Each suspension spring of a vehicle's swivelling drive unit stands in a hole through the turntable and needs a lid that holds it down. Fitters have no press, so fitting the lid must also compress the spring. Datum: the spring's axis and the turntable's top.

- Hole 41 mm, spring 40 mm outside.
- Guide posts under the turntable, 40 mm to either side, are tapped M8, 46 deep, from the top.
- Before fitting, the free spring stands 36 mm proud.
- Force: 423 N standing, 516 N at full wheel rise.
- A fixed plate passes 11 mm above the turntable.
- The swivel axis is 78 mm away, square to the line of the posts. Keep between 51 and 108 mm from it.
- Dusty floor air; 400 a year.

The two posts already stand beside the spring, so a flat bar across them does the job. Two M8 × 50 countersunk screws reach almost 44 mm below it. They catch the posts' threads while the spring is still free, guide the cap and wind it down. They must be ordered threaded up to the head: the usual M8 × 50 has only 28 mm of thread, and its plain shank would stop the cap about 15 mm above the turntable.

The bar is 6.35 mm S235. With 516 N in the middle of the 80 mm between screws it sees 10.3 N m, or 33 MPa. The flush heads leave 4.6 mm under the fixed plate.

It is 46 mm wide, which covers the 41 mm hole with 2.5 mm to spare on each side, and 108 mm long with fully rounded ends. Square corners would reach 114.5 mm from the swivel axis; the rounded ones stay within 107 mm.

The cap is laser cut, countersunk, tumbled and blackened.

CAD program (OpenSCAD, mm):

```openscad
// Spring cap.

$fn = 96;
eps = 0.01;

PLATE = 6.35;
CLEAR = 9;
SINK = 17.92;  // ISO 10642 heads
POST_X = 40;
TIE_RIM = 14;
SPRING_D = 40;
SPRING_SEAT = SPRING_D + 1;

module slot(length, width) {
    hull()
        for (side = [-1, 1])
            translate([side * (length - width) / 2, 0])
                circle(d = width);
}

// through hole with a 90 degree countersink, its top at z = PLATE
module countersunk_hole() {
    rotate_extrude()
        polygon([
            [0, -eps],
            [CLEAR / 2, -eps],
            [CLEAR / 2, PLATE - (SINK - CLEAR) / 2],
            [SINK / 2 + eps, PLATE + eps],
            [0, PLATE + eps]
        ]);
}

// lies over the spring's hole in the turntable; the free spring stands 36 proud, and the two screws reach 43 into the posts,
// so they start by hand, guide the cap and wind the spring down
module cap() {
    difference() {
        linear_extrude(PLATE)
            slot(2 * (POST_X + TIE_RIM), SPRING_SEAT + 5);
        for (x = [-POST_X, POST_X])
            translate([x, 0, 0])
                countersunk_hole();
    }
}

cap();
```
